A clear cap on the transformer's lid shows whether oil is missing. Please design the nut that holds it down; one a unit, 1,200 a year.

Below is a steel socket with an M33 × 1.5 outside thread, standing 16 above the lid. On its top lie a rubber ring, 2 thick and to be squeezed to 1.6, and then the cap's flange, 31 across and 3 thick. The cap's body, 28 across, rises through the nut. When the oil is gone, the marker inside sinks until its top is 3 above that flange, and it must then be out of sight from the side. A post's face is 27 from the axis on one side.

It is tightened by hand. Sun, frost to -40 °C and oil at up to 100 °C all reach it.

The nut has to be opaque, grip well and carry an inside thread. One moulding gives all three. Black PA6 with 30% glass keeps its stiffness when the oil is hot, and the mould's core unscrews to release the thread.

A lip 3 mm thick presses on the cap's flange. Its top ends level with the sunken marker, so from the side an empty gauge shows nothing. The lip's 28.4 hole passes the cap's body with 0.2 all round. The corner under the lip has a radius of 0.8, small enough to clear the flange.

The threaded skirt is 18 long. Once the ring is squeezed it overlaps the socket by 13.4 and still ends 2.6 above the lid, so the nut can't bottom before it seals.

Outside are twelve flats, 39 across at the foot, for the hand. They leave 3 mm of wall there and nearly 7 mm to the post. They taper by 1° to leave the mould.

CAD program (CadQuery, mm):

```python
"""Gauge nut. Origin under the lip that draws the sight cap down."""

import math

import cadquery as cq

DRAFT = 1
LEVEL_D = 33
LEVEL_NUT_L = 18
SIGHT_D = 28

corner_r = 19.5 / math.cos(math.radians(15))
corners = [
    (
        corner_r * math.cos(math.radians(15 + 30 * i)),
        corner_r * math.sin(math.radians(15 + 30 * i)),
    )
    for i in range(12)
]

bore = (
    cq.Workplane("XY")
    .circle(LEVEL_D / 2)
    .extrude(-LEVEL_NUT_L)
    .faces(">Z")
    .edges()
    .fillet(0.8)
)

result = (
    cq.Workplane("XY", origin=(0, 0, -LEVEL_NUT_L))
    .polyline(corners)
    .close()
    .extrude(LEVEL_NUT_L + 3, taper=DRAFT)
    .faces(">Z")
    .edges()
    .chamfer(1.5)
    .cut(bore)
    .faces(">Z")
    .workplane(origin=(0, 0, 0))
    .hole(SIGHT_D + 0.4)
)
```
